Belt and seat strap of a worn lifting aid need a firm anchorage on the left hip unit. Datum: hip axis at the body's middle; x outward, y forward, z up.
- Seats on the frame: radius 159.5 about x 20.5, y -32. M4 threads at 48° behind straight outward (z 0) and at 32° (z 7 and -7).
- The housing's face, radius 160 about the same centre, lies outside; the wearer's pad lies inside.
- Belt: webbing 38 × 1.5, looped round a bar near x 175, y -27, z 12. It pulls forward and 5° outward with 240 N if the drive runs the wrong way at full torque.
- Seat strap: webbing 32 × 1.5, looped near y -43, z -24, running back and down at 52°. 100 N.
- Nothing may chafe the webbing.
- -20 to +50 °C, sweat; 300 a year.

A thin stay between housing and pad has to be sheet, so it is 2 mm 7075-T6, laser cut and rolled. It follows the seats for 24 degrees, then runs straight, bends 21 degrees more and ends in a 60 mm flat. The flat stands a few millimetres off the housing's curve, and the webbing passes behind it.

The belt's line of pull misses the front screws by 12 mm. That gives 240 × 12 = 2.9 N m on 24.5 mm of metal between and beside the holes, about 180 MPa. A soft alloy would have no margin there. The stay widens from 14 mm at its rear end to 40 mm at the end of the curve.

The belt slot is 4 × 40 mm and leaves a 5 mm bar. The seat strap's slot, 4 × 34 mm, is turned square to its pull, so the webbing loads it evenly. Tumbling rounds the slots' edges before painting.

The model, in FreeCAD:

```python
"""Left belt stay.

Drawn from the middle of its rear end, on the face toward the housing, not from the hip axis:
x along that end toward the front, y up, z toward the wearer.
The left blank is the mirror image of the right one, which has y down.
"""

import math
import FreeCAD as App
import Part
from FreeCAD import Vector

CLEAR = {2: 2.2, 2.5: 2.9, 3: 3.4, 4: 4.5, 5: 5.5, 6: 6.6}
WAIST_R = 160  # the face toward the wearer
STAY_THICK, STAY_ARC, STAY_SCREWS = 2, (-50, -26), [(-48, 0), (-32, 7), (-32, -7)]  # degrees round the waist, and z
STAY_R = WAIST_R - 0.5
STRAP_WIDE = 32
HANGER_AT = (56, 73)
HANGER_SLOPE = 52
HANGER_RUN = 60
STAY_SLOT, STAY_BAR = 4, 5
BELT_Z = 12
BELT_WIDE = 38


def sin(a):
    return math.sin(math.radians(a))


def cos(a):
    return math.cos(math.radians(a))


def polar(r, a, about=(0, 0)):
    return about[0] + r * cos(a), about[1] + r * sin(a)


def oblong(x0, x1, y0, y1, r=0):
    return [(x0, y0, r), (x1, y0, r), (x1, y1, r), (x0, y1, r)]


def around(x, y, size, r=0):
    return oblong(x - size[0] / 2, x + size[0] / 2, y - size[1] / 2, y + size[1] / 2, r)


def outline(corners):
    """A face through corners (x, y, radius)."""
    points = [Vector(x, y, 0) for x, y, _ in corners]
    ends, edges = [], []
    for k, (_, _, r) in enumerate(corners):
        p = points[k]
        a = (p - points[k - 1]).normalize()
        b = (points[(k + 1) % len(points)] - p).normalize()
        half = a.getAngle(b) / 2
        back = r * math.tan(half)
        mid = p + (b - a).normalize() * (r * (1 / math.cos(half) - 1)) if r else None
        ends.append((p - a * back, mid, p + b * back))
    for (start, mid, end), following in zip(ends, ends[1:] + ends[:1]):
        if mid is not None:
            edges.append(Part.Arc(start, mid, end).toShape())
        edges.append(Part.LineSegment(end, following[0]).toShape())
    return Part.Face(Part.Wire(edges))


def sheet(corners):
    """A flat length of the stay."""
    return outline(corners).extrude(Vector(0, 0, STAY_THICK))


def through(x, radius, angle):
    """The place that far through a bend toward the wearer, which starts at x and has that outer radius."""
    turn = App.Placement(Vector(x, 0, radius), App.Rotation(Vector(0, 1, 0), -angle))
    return turn * App.Placement(Vector(0, 0, -radius), App.Rotation())


def section(place, half):
    """The stay's cross-section at a place, from -half to half across."""
    corners = [(-half, 0), (half, 0), (half, STAY_THICK), (-half, STAY_THICK), (-half, 0)]
    return Part.makePolygon([place.multVec(Vector(0, y, z)) for y, z in corners])


def belt_stay():
    """It widens with the bending moment, to the slots for the belt and the seat strap."""
    root, arc = 4, STAY_ARC[1] - STAY_ARC[0]
    narrow, wide = 7, 20
    rear = sheet([(0, -narrow, 3), (root, -narrow, 0), (root, narrow, 0), (0, narrow, 3)])

    # round the waist
    count = 5
    curved = Part.makeLoft([
        section(through(root, STAY_R, arc * k / count), narrow + (wide - narrow) * k / count)
        for k in range(count + 1)
    ], True, False)

    # the straight length and the bend beside the hip
    straight, hip_r, hip_angle = 10.5, 22, 21
    beside = through(root, STAY_R, arc)
    middle = Part.makeBox(straight, 2 * wide, STAY_THICK, Vector(0, -wide, 0))
    hip = Part.Face(section(App.Placement(Vector(straight, 0, 0), App.Rotation()), wide))
    hip = hip.revolve(Vector(straight, 0, hip_r), Vector(0, -1, 0), hip_angle)

    # the flat beside the hip, from the end of the bend
    end = 60
    front = sheet([
        (0, -wide, 0), (end - 40, -wide, 20), (end - 14, -37, 8), (end, -37, 4),
        (end, 36, 4), (end - 5.5, 42.7, 4), (end - 34.5, wide, 12), (0, wide, 0),
    ])
    belt_slot = sheet(around(end - STAY_BAR - STAY_SLOT / 2, -BELT_Z, (STAY_SLOT, BELT_WIDE + 2), r=1))
    knee = (end - HANGER_AT[0], HANGER_AT[1])
    hanger = App.Placement(Vector(*polar(HANGER_RUN, -HANGER_SLOPE, knee), 0), App.Rotation(Vector(0, 0, 1), -HANGER_SLOPE))
    strap_slot = sheet(around(STAY_SLOT / 2, 0, (STAY_SLOT, STRAP_WIDE + 2), r=1)).transformed(hanger.toMatrix())
    front = front.cut(belt_slot).cut(strap_slot)

    stay = rear.multiFuse([
        curved,
        middle.transformed(beside.toMatrix()),
        hip.transformed(beside.toMatrix()),
        front.transformed((beside * through(straight, hip_r, hip_angle)).toMatrix()),
    ]).removeSplitter()

    for a, z in STAY_SCREWS:
        hole = Part.makeCylinder(CLEAR[4] / 2, STAY_THICK + 2, Vector(0, z, -1))
        stay = stay.cut(hole.transformed(through(root, STAY_R, a - STAY_ARC[0]).toMatrix()))
    return stay


result = belt_stay().mirror(Vector(0, 0, 0), Vector(0, 1, 0))
Part.show(result)
```
